On an off-road vehicle this wall parts the left front wheel arch from the engine room. It stands upright along the vehicle, its wheel side 283 mm from the centreline. Datum: x rearward from the front axle, z from the ground.

- Top: welded under the aluminium deck at z = 863, from x = -266.
- Rear: a side-bay wall, 2 mm thick, butts against the wheel side. Its front face runs through (334, 863), (334, 738), (436, 627) and (549, 293).
- A sprung damper, up to 76 mm across, passes through at x = 0 and reaches z = 760.
- Suspension arms pass within x = ±55, up to z = 525.
- A steering rod, 18 mm thick, sweeps from x = 110 to 163, up to about z = 535.
- A tab for the front undershield is welded on at x = -165, near the lower edge.
- Mud and stones; 150 a year.

Nothing here needs depth, so the wall is one flat 2 mm sheet of 5052 aluminium, laser-cut without a fold. It welds well to the aluminium deck, and the welds at top and rear hold it stiff.

The work is in the lower edge. Ahead of the axle it stays at z = 632, above the arms. Over the axle a notch rises to z = 775; its top is 100 mm wide, so a 76 mm damper has 12 mm on each side. Behind it the edge drops through (100, 640) and (215, 560) to (245, 293), which leaves about 55 mm beside the steering rod where it comes closest.

At the rear the outline follows the side-bay wall but runs 3 mm past its front face. The whole 2 mm edge of that wall then lands on metal, with 1 mm to spare where it is upright and 0.2 mm where it slopes most.

The part in OpenSCAD (millimetres):

```openscad
// Front arch wall. The front axle lies at x = -800, and z counts from the ground.
// The sheet is drawn on the right, at y = 281 to 283; as it is flat, it serves the left side when moved 564 across.

$fn = 96;

SKIN = 2;
DECK_Z = 865;
WALL_Y = 283;
POD_FRONT = [[-466, 738], [-364, 627]];  // x, z of points on the side-bay wall's front face
POD_TOE = [-251, 293];
FRONT_WALL = [[-1066, 632], [-880, 632], [-850, 775], [-750, 775], [-700, 640], [-585, 560], [-555, 293]];  // x, z of the arch wall's lower edge

// A flat plate from [x, z] corners, from y inward.
module flat_side(outline, y, t) {
    translate([0, y, 0])
        rotate([90, 0, 0])
            linear_extrude(t)
                polygon(outline);
}

module arch_wall(lower, edge, toe, inward) {
    top = DECK_Z - SKIN;
    shift = [inward, 0];
    flat_side(concat(
        [[lower[0][0], top]],
        lower,
        [toe + shift, edge[1] + shift, edge[0] + shift, [edge[0][0] + inward, top]]
    ), WALL_Y, SKIN);
}

arch_wall(FRONT_WALL, POD_FRONT, POD_TOE, 3);
```
